In a robot's rotating joints a crossed-roller bearing sits above a servo's mounting sheet. This piece fills the gap below its outer race, so that the joint's screws clamp the race firmly.

Heights count from the sheet's face, on the joint's axis.

- Outer race: 41 mm outside diameter, lower face at 3 mm.
- In some joints the sheet bends away from the bearing on two opposite sides. Its flat face ends there 16.3 mm from the axis on one side and 17 mm on the other.
- A retaining ring surrounds the piece, with a bore of 41.4 mm. It ends 0.1 mm above the sheet, so all the clamping force must pass through the race.
- A hub 33 mm across turns inside, from 1.7 mm up.
- In some joints two screw heads, 4.7 mm across, lie on the sheet with their centres 16.7 mm from the axis.
- Clamping force: up to 4 kN.
- 100 a year.

A plain ring, 3 mm long, carries the clamping force straight from sheet to race. Its length matters most: the retaining ring has only 0.1 mm of gap, and a spacer short by that much would leave the race loose. So it is parted from 6061-T6 bar and then faced to length.

The outside is 41 mm, like the race, and the surrounding bore centres it within 0.2 mm all round.

The screw heads set the bore. They reach 16.7 + 2.35 = 19.05 mm from the axis, so a bore of 38.5 mm clears them by 0.2 mm. The turning hub is then well clear too.

That leaves a wall of 1.25 mm. With 0.1 mm chamfers each face has 131 mm², and 4 kN gives 31 MPa. Where the sheet bends away, only some 83 mm² of the lower face rest on it, and the pressure there is 48 MPa. Both are far below what the alloy takes.

The part in FreeCAD (millimetres):

```python
"""Race spacer."""

import FreeCAD as App
import Part
from FreeCAD import Vector

FRAME = 2
SLEW_SEAT = (5, 10)

d, bore, length = 41, 38.5, SLEW_SEAT[0] - FRAME
edge = 0.1

spacer = Part.makeCylinder(d / 2, length).cut(Part.makeCylinder(bore / 2, length))
rims = [e for e in spacer.Edges if isinstance(e.Curve, Part.Circle)]
spacer = spacer.makeChamfer(edge, rims)

result = spacer
Part.show(result)
```
